This is the lower half of a 52 g toy quadcopter's airframe and the tray for its electrics; 100,000 are needed a year. With x to the left, y aft and z up from the ground below the centre, it meets the upper half at z 16.7 out to x ±10.3, falling to z 13.2 at x ±29.5, with screws (1.4 x 4 mm, like all those below) at (±30.6, ±29). It holds four 7 x 20 mm motors at (±34.5, ±34), bases at z 3, each lifting 0.22 N; rubber feet with 2.6 mm stems below them; a battery tray at z 7.7, with screws at (±8.3, -19.6) and 1.8 mm pegs at (±10.2, 14.1); a circuit board at z 18.6, screwed at (±13.5, 21.8); a 23.4 x 27 mm video board at z 5.2, centred on y -1.5, whose 11 x 1 mm card enters from the left at y 1.6, z 6.6; and a 6.2 mm lens bezel at (0, -25.4, 8.9), looking 14° down. The 20 mm wide battery enters from the tail.

Everything inside but the battery and the memory card goes in from above, so the shell is an open tray with its bosses, rails and sockets standing up from the floor. It is injection moulded in ABS with 0.9 mm walls, since 0.22 N a motor asks for little more.

Each motor stands on a ledge in a round cup. Three ribs bite 0.09 mm on the can's diameter and keep it from turning. Below the ledge is a well for the leads, which climb a groove in the cup and pass a slotted rib in the arm.

The windows in the cups open downward as slots, so they need no slide. Only the card slot and the lens hole do. The lens hole is flared, so that a level slide can form it although the lens looks 14° down.

Four tongues on the flanks rise past the seam and locate the upper half. The tail is open over a width of about 21 mm for the battery, and five slots in the belly cool the video board.

CAD program (build123d, mm):

```python
"""Lower shell."""

import math
from functools import cache
from build123d import *

WALL, DRAFT = 0.9, 1
ROTOR_X, ROTOR_Y = 34.5, 34
MOTOR_D = 7
MOTOR_Z = 3
CRUSH = 0.09
DECK_Z = 25
RIDGE_X = 8.5
ROOF_FALL = 0.29
SEAM_Z, SEAM_X, POD_SEAM_Z, POD_SEAM_X = 16.7, 10.3, 13.2, 29.5
BELLY_Z, FLANK_X, HULL_Y, TAIL_Y, NOSE_Y = 4, 14, 19, 23, -30
TRANSOM_Y = 24.9  # the belly runs on past the latch of the cell, and shields it
ARM_OUTER, ARM_INNER, ARM_LEAN = [(POD_SEAM_X, 34.3), (SEAM_X, 25)], [(FLANK_X, 18.5), (POD_SEAM_X, 30.2)], 2.5
ARM_UNDERSIDE, ARM_ROOT_R = [(9.2, 5), (10.9, 11.8), (28.6, 9.6), (31, 7.2)], 4
CHIN_CORNER, BELLY_CORNER = (8.8, -23.4), (13, -17.5)
CUP_R = 4.75
CUP_Z = 1.3
BORE_R = 3.68
CUP_SEAT_H = 2.9
CUP_RIB_ANGLES = (15, 150, 240)
FLANGE_R, FLANGE_H = 5.45, 1
WINDOW_W, WINDOW_Z, WINDOW_ANGLES = 4.6, 6.4, {-1: 90, 1: -60}
LEAD_ANGLE, LOBE_D = 197, 5
GROOVE_W, GROOVE_R, COMB_X, COMB_LEAD_Z = 1.4, 4.75, 21.5, 12.9  # the way of the motor leads
POD_SCREW = (30.6, 29)
POD_BOSS_R = 1.7
FOOT_STEM_D = 2.6
LENS_AT = (0, -25.4, 8.9)
LENS_TILT = 14
BEZEL_D = 6.2
BROW_Z = 15.3
CARD_Y, CARD_Z, CARD_W, CARD_H = 1.6, 6.6, 11.4, 1.4  # takes a microSD card, 11 x 1
VIDEO_W, VIDEO_L, VIDEO_Y, VIDEO_Z = 23.4, 27, -1.5, 5.2
CELL_W = 20
SIDE_PLAY = 0.25
HOLDER_Z, HOLDER_SCREW, HOLDER_PEG, PEG_D = 7.7, (8.3, -19.6), (10.2, 14.1), 1.8
BAY_X = CELL_W / 2 + SIDE_PLAY
SILL_Z = 5.2
BOARD_T = 0.8
BOARD_Z = 18.6
BOARD_SCREWS = (HOLDER_SCREW, (13.5, 21.8))
BOARD_TOP = BOARD_Z + BOARD_T
LEAD_D = 0.6
SCREW_L = 4
PILOT_D = 1.15
CLEAR_D = 1.6
BOSS_D = 3.2


def tan(degrees):
    return math.tan(math.radians(degrees))


def polar(r, degrees):
    return r * math.cos(math.radians(degrees)), r * math.sin(math.radians(degrees))


def seam_z(x):
    return SEAM_Z - (SEAM_Z - POD_SEAM_Z) * min(max((abs(x) - SEAM_X) / (POD_SEAM_X - SEAM_X), 0), 1)


def roof_z(x):
    return DECK_Z - ROOF_FALL * max(abs(x) - RIDGE_X, 0)


def turned(profile, arc=360, start=0):
    """A profile of (radius, z) turned about z."""
    with BuildPart() as body:
        with BuildSketch(Plane.XZ.rotated((0, 0, start))):
            with BuildLine():
                Polyline(*profile, close=True)
            make_face()
        revolve(axis=Axis.Z, revolution_arc=arc)
    return body.part


def post(d, z0, z1, draft=DRAFT):
    """A round post or core pin, d across at z0, that narrows toward z1."""
    return turned([(0, z0), (d / 2, z0), (d / 2 - abs(z1 - z0) * tan(draft), z1), (0, z1)])


def rib(x0, x1, y0, y1, z0, z1, draft=DRAFT):
    """A block that has these sizes at z0 and narrows toward z1."""
    lean, (x0, x1), (y0, y1) = abs(z1 - z0) * tan(draft), sorted((x0, x1)), sorted((y0, y1))
    with BuildPart() as body:
        ConvexPolyhedron([(x, y, z) for z, less in ((z0, 0), (z1, lean)) for x in (x0 + less, x1 - less) for y in (y0 + less, y1 - less)])
    return body.part


def across(profile, plane, length, both=True):
    """A profile drawn on a plane and run along its normal."""
    with BuildPart() as body:
        with BuildSketch(plane):
            with BuildLine():
                Polyline(*profile, close=True)
            make_face()
        extrude(amount=length, dir=plane.z_dir, both=both)
    return body.part


def crush_ribs(d, z0, z1, bite=CRUSH, angles=(45, 135, 225, 315), lead=0.4):
    """Flats in a bore, with a lead-in at z0, that bite on a pin d across."""
    r = (d - bite) / 2
    flat = across([(r + 0.2, z0), (r + 0.2, z1), (r, z1), (r, z0 + math.copysign(lead, z1 - z0))], Plane.XZ, d / 4)
    return [Rot(0, 0, a) * flat for a in angles]


def paired(shape, plane=Plane.YZ):
    return [shape, shape.mirror(plane)]


def on_pod(shape, end):
    """A feature drawn about the axis of the rear left pod, on both pods of that end."""
    placed = Pos(ROTOR_X, ROTOR_Y) * shape
    return paired(placed if end > 0 else placed.mirror(Plane.XZ))


def on_pods(shape):
    return on_pod(shape, 1) + on_pod(shape, -1)


def facet(a, b, c):
    """The plane through three corners, which run anticlockwise seen from outside."""
    a, b, c = Vector(a), Vector(b), Vector(c)
    return Plane(a, z_dir=(b - a).cross(c - a))


def flank(a, b, lean):
    """A wall that stands on the seam from a to b with the body on its left, and leans in as it rises."""
    a, b = Vector(*a, seam_z(a[0])), Vector(*b, seam_z(b[0]))
    return facet(a, b, a + Vector(0, 0, 1) + Vector(a.Y - b.Y, b.X - a.X).normalized() * tan(lean))


def limit(x=0, y=0, z=0, way=(0, 0, 1)):
    return Plane((x, y, z), z_dir=way)


def faceted(planes, inset=0, symmetric=False):
    """The body behind all these planes, each moved in by the inset."""
    if symmetric:
        planes = planes + [Plane((-p.origin.X, p.origin.Y, p.origin.Z), z_dir=(-p.z_dir.X, p.z_dir.Y, p.z_dir.Z)) for p in planes if abs(p.z_dir.X) > 1e-6]
    with BuildPart() as body:
        with Locations((0, 0, 14)):
            Box(100, 100, 26)
        for plane in planes:
            split(bisect_by=plane.offset(-inset), keep=Keep.BOTTOM)
    return body.part


@cache
def below(height, lift=0):
    """All that lies under the roof or the seam, raised by lift."""
    knees = (RIDGE_X,) if height is roof_z else (SEAM_X, POD_SEAM_X)
    half = [(x, height(x) + lift) for x in (*knees, 70)]
    return across([(70, -20), (-70, -20), *[(-x, z) for x, z in reversed(half)], *half], Plane.XZ, 70)


def arm_cell(lean, inset):
    return faceted([flank(*ARM_OUTER, lean), flank(*ARM_INNER, lean), limit(x=ROTOR_X - 1, way=(1, 0, 0)), limit(x=-3, way=(-1, 0, 0))], inset)


def quartered(shape):
    return paired(shape) + paired(shape.mirror(Plane.XZ))


def lens_plane():
    """On the camera face, looking out along the lens."""
    return Plane(LENS_AT, x_dir=(1, 0, 0), z_dir=(0, *polar(-1, LENS_TILT)))


def prow():
    return facet((0, NOSE_Y, SEAM_Z), (*CHIN_CORNER, BELLY_Z), (SEAM_X, -ARM_OUTER[1][1], SEAM_Z))


def cheek():
    return facet((*CHIN_CORNER, BELLY_Z), (*BELLY_CORNER, BELLY_Z), (SEAM_X, -ARM_OUTER[1][1] + 0.4, SEAM_Z))


@cache
def lower_skin(inset=0):
    """Belly and arm floors below the seam; with an inset, the room inside them."""
    with BuildPart() as arch:
        with BuildSketch(Plane.XZ):
            with BuildLine():
                Polyline(*ARM_UNDERSIDE, (40, ARM_UNDERSIDE[-1][1]), (40, 30), (-10, 30), (-10, ARM_UNDERSIDE[0][1]), close=True)
            make_face()
            fillet(vertices().filter_by(lambda v: abs(v.X - ARM_UNDERSIDE[1][0]) < 0.01), ARM_ROOT_R)
            fillet(vertices().filter_by(lambda v: abs(v.X - ARM_UNDERSIDE[2][0]) < 0.01), ARM_ROOT_R / 2)
            if inset:
                offset(amount=-inset, kind=Kind.INTERSECTION)
        extrude(amount=50, both=True)
        add(arm_cell(-ARM_LEAN, inset), mode=Mode.INTERSECT)
    with BuildPart() as skin:
        add(faceted([flank((FLANK_X, -HULL_Y), (FLANK_X, HULL_Y), -4.5), flank((FLANK_X, HULL_Y + 1), (SEAM_X, TAIL_Y + 1.5), -3), flank((SEAM_X, TRANSOM_Y), (0, TRANSOM_Y), -2),
                     prow(), cheek(), lens_plane(), limit(z=BELLY_Z, way=(0, 0, -1))], inset, True))
        add(quartered(arch.part))
        if not inset:
            add(faceted([prow(), cheek(), facet((0, NOSE_Y, SEAM_Z - 0.6), (0, LENS_AT[1] - 1.6, BROW_Z), (1, LENS_AT[1] - 1.6, BROW_Z)), limit(y=-20, way=(0, 1, 0))], 0, True))
    return skin.part


def cup_bore():
    """The motor's room in the cup: a lead-in, the ribs that grip the can, the ledge it stands on, the well for its leads, and the groove they climb"""
    with BuildPart() as bore:
        add(turned([(0, CUP_Z + WALL), (2.6, CUP_Z + WALL), (2.65, MOTOR_Z), (BORE_R - 0.14, MOTOR_Z), (BORE_R, POD_SEAM_Z - 0.5), (BORE_R + 0.3, POD_SEAM_Z), (BORE_R + 0.3, POD_SEAM_Z + 1), (0, POD_SEAM_Z + 1)]))
        add(crush_ribs(MOTOR_D, MOTOR_Z + CUP_SEAT_H + 0.4, MOTOR_Z, angles=CUP_RIB_ANGLES), mode=Mode.SUBTRACT)
        add(Rot(0, 0, LEAD_ANGLE) * rib(0, GROOVE_R + 0.1, -GROOVE_W / 2 - 0.1, GROOVE_W / 2 + 0.1, POD_SEAM_Z + 1, CUP_Z + WALL, 0.55))
    return bore.part


def pod_screw_at():
    return Pos(POD_SCREW[0] - ROTOR_X, POD_SCREW[1] - ROTOR_Y)


def both_sides(x, y):
    return [Pos(k * x, y) for k in (1, -1)]


def window(end):
    """The slot up the outside of a cup that opens its window without a slide"""
    return Rot(0, 0, WINDOW_ANGLES[end]) * rib(1.5, CUP_R + 2, -WINDOW_W / 2 - 0.1, WINDOW_W / 2 + 0.1, CUP_Z - 0.5, WINDOW_Z, 1) - turned([(0, 0), (BORE_R - 0.18, 0), (BORE_R - 0.14, MOTOR_Z), (0, MOTOR_Z)])


def board_pilots(at):
    return [place * post(PILOT_D, BOARD_Z, BOARD_TOP - SCREW_L - 0.8, 0.55) for place in both_sides(*at)]


def board_boss():
    """In the root of a rear arm, for a screw of the flight board"""
    return Pos(*BOARD_SCREWS[1]) * post(BOSS_D + 0.1, BELLY_Z, BOARD_Z, 0.55)


def arm_frame(x):
    """On the middle line of the rear left arm at x, with its own x running out to the pod."""
    middle = lambda x: sum(a[1] + (b[1] - a[1]) * (x - a[0]) / (b[0] - a[0]) for a, b in (ARM_OUTER, ARM_INNER)) / 2
    return Plane((x, middle(x), 0), x_dir=(1, middle(x + 1) - middle(x), 0), z_dir=(0, 0, 1))


def comb():
    """A rib across the arm, whose slot pinches the motor's leads down and clear of the seam"""
    with BuildPart() as wall:
        add(rib(-0.6, 0.6, -4, 4, BELLY_Z, seam_z(COMB_X) - 0.5, 0.55))
        add(across([(k * y, z) for k in (1, -1) for y, z in ((LEAD_D - 0.03, COMB_LEAD_Z - 1), (LEAD_D + 0.03, COMB_LEAD_Z + 0.8), (LEAD_D + 1, COMB_LEAD_Z + 2))[::k]], Plane.YZ, 1), mode=Mode.SUBTRACT)
    return arm_frame(COMB_X).location * wall.part


@cache
def lower_room():
    """The hollow of the lower shell, round the combs, the bosses for holder and board, and the blocks for the holder's pegs"""
    (x, y), (peg_x, peg_y) = BOARD_SCREWS[1], HOLDER_PEG
    with BuildPart() as room:
        add(lower_skin(WALL))
        add(quartered(comb()) + paired(board_boss()), mode=Mode.SUBTRACT)
        add(paired(rib(x - 0.4, x + 3, y - 2.8, y + 0.4, BELLY_Z, seam_z(x + 3) - 0.3, 0.55)), mode=Mode.SUBTRACT)
        add(paired(Pos(*HOLDER_SCREW) * post(BOSS_D + 2 * WALL + 0.1, BELLY_Z, HOLDER_Z)), mode=Mode.SUBTRACT)
        add(paired(rib(peg_x - PEG_D / 2 - WALL - 0.1, FLANK_X, peg_y - PEG_D / 2 - WALL - 0.1, peg_y + PEG_D / 2 + WALL + 0.1, BELLY_Z, HOLDER_Z)), mode=Mode.SUBTRACT)
    return room.part


def peg_sockets():
    return paired(Pos(*HOLDER_PEG) * post(PEG_D + 0.15, HOLDER_Z, BELLY_Z + WALL))


def cell_door():
    """The opening in the tail through which the cell slides"""
    return rib(-BAY_X - 0.5, BAY_X + 0.5, HULL_Y, TRANSOM_Y + 4, SEAM_Z + 1, SILL_Z, 1)


def card_slot():
    with BuildPart() as slot:
        with BuildSketch(Plane.YZ.offset(FLANK_X + 1)), Locations((CARD_Y, CARD_Z)):
            Rectangle(CARD_W + 0.1, CARD_H + 0.1)
        extrude(amount=-3, taper=1)
    return slot.part


def lens_hole():
    """Flared, so that a level slide can form it."""
    return lens_plane().location * post(BEZEL_D + 0.2, -WALL, 0, -LENS_TILT - 1)


def belly_vents():
    """Cooling slots under the video module"""
    return [rib(-5, 5, y - 0.7, y + 0.7, BELLY_Z + WALL, BELLY_Z, 3) for y in (VIDEO_Y + 3.5 * k for k in range(-2, 3))]


@cache
def make_lower_shell():
    floor = BELLY_Z + WALL
    with BuildPart() as cup:
        add(turned([(0, CUP_Z), (CUP_R - 0.12, CUP_Z), (CUP_R, POD_SEAM_Z - FLANGE_H - 0.6), (FLANGE_R - 0.05, POD_SEAM_Z - FLANGE_H), (FLANGE_R, POD_SEAM_Z), (0, POD_SEAM_Z)]))
        fillet(cup.edges().filter_by(GeomType.CIRCLE).sort_by(Axis.Z)[0], 0.4)
        add(Pos(*polar(GROOVE_R + WALL + 0.2 - LOBE_D / 2, LEAD_ANGLE)) * post(LOBE_D, POD_SEAM_Z, CUP_Z + 0.4, 0.55))
        add(pod_screw_at() * post(2 * POD_BOSS_R + 0.3, POD_SEAM_Z, POD_SEAM_Z - FLANGE_H))
        add(pod_screw_at() * post(BOSS_D - 0.1, CUP_Z, POD_SEAM_Z - FLANGE_H, 0.6), mode=Mode.SUBTRACT)
        add(pod_screw_at() * post(CLEAR_D, POD_SEAM_Z, CUP_Z, 0), mode=Mode.SUBTRACT)
    with BuildPart() as shell:
        add(lower_skin())
        add(below(seam_z), mode=Mode.INTERSECT)
        add(on_pods(cup.part))
        add(lower_room(), mode=Mode.SUBTRACT)
        add(on_pods(cup_bore()) + on_pods(post(FOOT_STEM_D, CUP_Z + WALL, CUP_Z, 0)) + on_pod(window(1), 1) + on_pod(window(-1), -1), mode=Mode.SUBTRACT)
        add([place * step for place in both_sides(*HOLDER_SCREW) for step in (post(BOSS_D, BELLY_Z, HOLDER_Z - WALL), post(CLEAR_D, HOLDER_Z, BELLY_Z, 0))], mode=Mode.SUBTRACT)
        add([cell_door(), card_slot(), lens_hole(), *belly_vents()], mode=Mode.SUBTRACT)
        add(paired(board_boss().split(Plane.XY.offset(POD_SEAM_Z), Keep.TOP)))
        add(board_pilots(BOARD_SCREWS[1]) + peg_sockets(), mode=Mode.SUBTRACT)
        # Rails under the video module
        add(paired(rib(7, 8.2, VIDEO_Y - VIDEO_L / 2 + 1, VIDEO_Y + VIDEO_L / 2 - 1, floor, VIDEO_Z)))
        # Ribs up the flanks end in tongues that locate the upper shell
        inside, seam = FLANK_X - WALL - 0.1, seam_z(FLANK_X)
        tongue = [(VIDEO_W / 2 + 0.15, floor - 0.3), (inside - 0.5, floor - 0.3), (inside + 0.4, seam - 0.3), (inside, seam - 0.3), (inside - 0.1, seam + 1), (inside - 0.4, seam + 1.4), (VIDEO_W / 2 + 0.4, seam + 1.4)]
        for y in (-10.5, 10.5):
            add(paired(across(tongue, Plane.XZ.offset(-y), 1) & rib(0, 2 * FLANK_X, y - 0.55, y + 0.55, BELLY_Z, SEAM_Z + 2, 0.55)))
    return shell.part


result = make_lower_shell()
```
